A drone's arm folds down 85° at mid-length. Design the moving half of that joint; 6,000 a year, outdoors. Datum: the level fold pin, 6 mm. The arm's axis lies 26 mm above it.

- Fixed half: cheeks 38 mm apart at the arm's axis and 38.5 mm at the pin, reaching 14 mm below the pin; a back wall 12 mm inboard, which stops the fold.
- Open, it bears on an upper half ring, radii 18.4 to 22.6 mm about the arm's axis, 33 mm outboard, leaning 0.7° outboard toward the top.
- The outer tube, 35 mm, starts 36 mm outboard, with 4 mm cross holes at 45 and 61 mm.
- A locking sleeve covers 18 to 78 mm. Its bore narrows from 48 mm at the mouth to 45.2 mm at 33 mm, and its M45 × 3 internal thread covers 38.5 to 68 mm. It backs off 18 mm outboard without coming free.
- A 9 mm cable passes 9.3 mm below the arm's axis. Its 16 × 8 mm plug must pass too.
- Full thrust: 51 N m upward, which pulls 1.3 kN on the pin.

Lugs, socket and cable channel in one piece call for moulding, and 6,000 a year carries the mould. PA6-GF30 is stiff and does not corrode. A slide forms the tube's seat. The M45 × 3 thread is turned afterwards, so no parting seam lies in the sleeve's way.

The socket holds 34.5 mm of tube, bonded and cross-pinned through 4 mm holes. The thread runs from 34.5 to 70.5 mm, with its last 2 mm chamfered, so 12 mm of full thread stays engaged when the sleeve has backed off.

Two lugs fit between the cheeks. At the pin each is about 3.8 mm thick after draft: 1,300 / (2 × 3.8 × 6) = 29 MPa of bearing pressure. A web joins them outboard of the pin and blends into the channel's underside with R5, which spreads the pull over the channel's width.

The lugs' heels are cut at an angle to lie flat on the back wall at 85°. The channel between the lugs stays open for cable and plug.

The model, in CadQuery:

```python
"""Hinge knuckle. The moving half: two lugs on the pin with a web between them, a channel for the harness, and a threaded socket on the outer tube.
The origin is on the arm's axis, 26 above the fold pin; x points outboard and z up."""

import math
import cadquery as cq

TUBE_D = 35
PIN_DROP = 26
FOLD_ANGLE = 85
PIN_D = 6
FORK_BACK = -12
FORK_IN = 19
FORK_DEPTH = 40
BUTT, BUTT_LEAN = 33, 0.7  # the upper half ring's end, where the halves bear on each other
KNUCKLE_FLOOR, KNUCKLE_END = 36, 70.5
TUBE_PINS = (45, 61)
TUBE_PIN_D = 4
LOCK_D = 45
SHUT_OFF = 5  # the lean of faces along which the halves of a mould shut on each other


def tan(degrees):
    return math.tan(math.radians(degrees))


def turned(profile):
    """Revolves a profile of (radius, x) about the arm's axis."""
    return cq.Workplane("XZ").polyline([(x, radius) for radius, x in profile]).close().revolve(360, (0, 0, 0), (1, 0, 0))


def post(d, start, end):
    """A round bar on the arm's axis."""
    return cq.Workplane("YZ", origin=(start, 0, 0)).circle(d / 2).extrude(end - start)


def outboard(plane):
    """Everything on the outboard side of a leaning face."""
    return cq.Workplane(plane).rect(200, 200).extrude(100)


def tube_seat(mouth, floor, way_through):
    """The tapered seat of an arm tube, and the harness's way on from it."""
    way = math.copysign(1, floor - mouth)
    r = TUBE_D / 2 + 0.03
    wide = r + abs(floor - mouth) * tan(0.5)
    return turned([(0, mouth), (wide + 0.5, mouth), (wide, mouth + way * 0.8), (r, floor), (15.2, floor), (15, way_through), (0, way_through)])


BUTT_FACE = cq.Plane(origin=(BUTT, 0, 0), xDir=(0, 1, 0), normal=(1, 0, -tan(BUTT_LEAN)))
CHANNEL_START, LUG_R = 2, 11
WEB_BACK, WEB_TOE, WEB_ROOT, WEB_BLEND, WEB_ROUND = 12, 14, 14.6, 5, 1  # a web joins the lugs, and spreads the pin's pull over the channel's width
CHANNEL_FACE = cq.Plane(origin=(CHANNEL_START, 0, 0), xDir=(0, 1, 0), normal=(1, 0, tan(SHUT_OFF)))  # the channel's open end, between the lugs

side, wall, r = FORK_IN - 0.2, 4.3, LOCK_D / 2
stop = math.radians(FOLD_ANGLE)
heel = [(x, (FORK_BACK + 0.08 - x * math.cos(stop)) / math.sin(stop) - PIN_DROP) for x in (-LUG_R, BUTT)]  # meets the fork's back wall when folded

lug_side = (
    cq.Workplane("XZ")
    .polyline([(-LUG_R - 0.4, 0), *heel, (BUTT, 0)])
    .close()
    .extrude(30, both=True)
    .edges(cq.selectors.NearestToPointSelector((heel[0][0], 0, heel[0][1])))
    .fillet(LUG_R + 0.1)
)
web_front = (
    turned([(0, FORK_BACK), (LOCK_D, FORK_BACK), (LOCK_D, WEB_TOE), (r - 0.2, WEB_ROOT), (r - 0.2, BUTT), (0, BUTT)])
    .edges(cq.selectors.BoxSelector((WEB_ROOT - 0.1, -1, -1), (WEB_ROOT + 0.1, 1, 1)))
    .fillet(WEB_BLEND)
)
lugs = (
    cq.Workplane("XY")
    .center(10, 0)
    .rect(80, 2 * side)
    .extrude(-FORK_DEPTH, taper=0.5)
    .intersect(lug_side)
    .intersect(web_front)
    .edges("<Z")
    .fillet(WEB_ROUND)
)
lug_gap = (
    cq.Workplane("XY", origin=(WEB_BACK - 30, 0, 0))
    .placeSketch(cq.Sketch().rect(60, 2 * (side - wall)).vertices().fillet(WEB_ROUND))
    .extrude(-FORK_DEPTH, taper=-0.5)
)

channel = (
    cq.Workplane("XY")
    .center((BUTT + 2) / 2, 0)
    .rect(BUTT + 2, 2 * side)
    .extrude(-FORK_DEPTH, taper=0.5)
    .intersect(post(LOCK_D - 0.4, 0, BUTT + 3))
    .intersect(outboard(CHANNEL_FACE))
)
groove = (
    cq.Workplane("XY")
    .rect(80, 2 * (side - wall))
    .extrude(-FORK_DEPTH, taper=0.5)
    .intersect(post(LOCK_D - 2 * wall, 0, BUTT + 5))
)
socket = turned(
    [(0, BUTT - 0.5), (r - 0.1, BUTT - 0.5), (r, BUTT + 1), (r, KNUCKLE_END - 2), (r - 2, KNUCKLE_END), (0, KNUCKLE_END)]
).intersect(outboard(BUTT_FACE))

pin_hole = cq.Workplane("XZ").center(0, -PIN_DROP).circle((PIN_D + 0.1) / 2).extrude(30, both=True)
tube_pin_holes = cq.Workplane("XZ").pushPoints([(x, 0) for x in TUBE_PINS]).circle(TUBE_PIN_D / 2).extrude(30, both=True)

knuckle = (
    lugs.cut(lug_gap)
    .union(channel)
    .cut(groove)
    .union(socket)
    .cut(tube_seat(KNUCKLE_END, KNUCKLE_FLOOR, BUTT - 1))
    .cut(pin_hole)
    .cut(tube_pin_holes)
)

result = knuckle
```
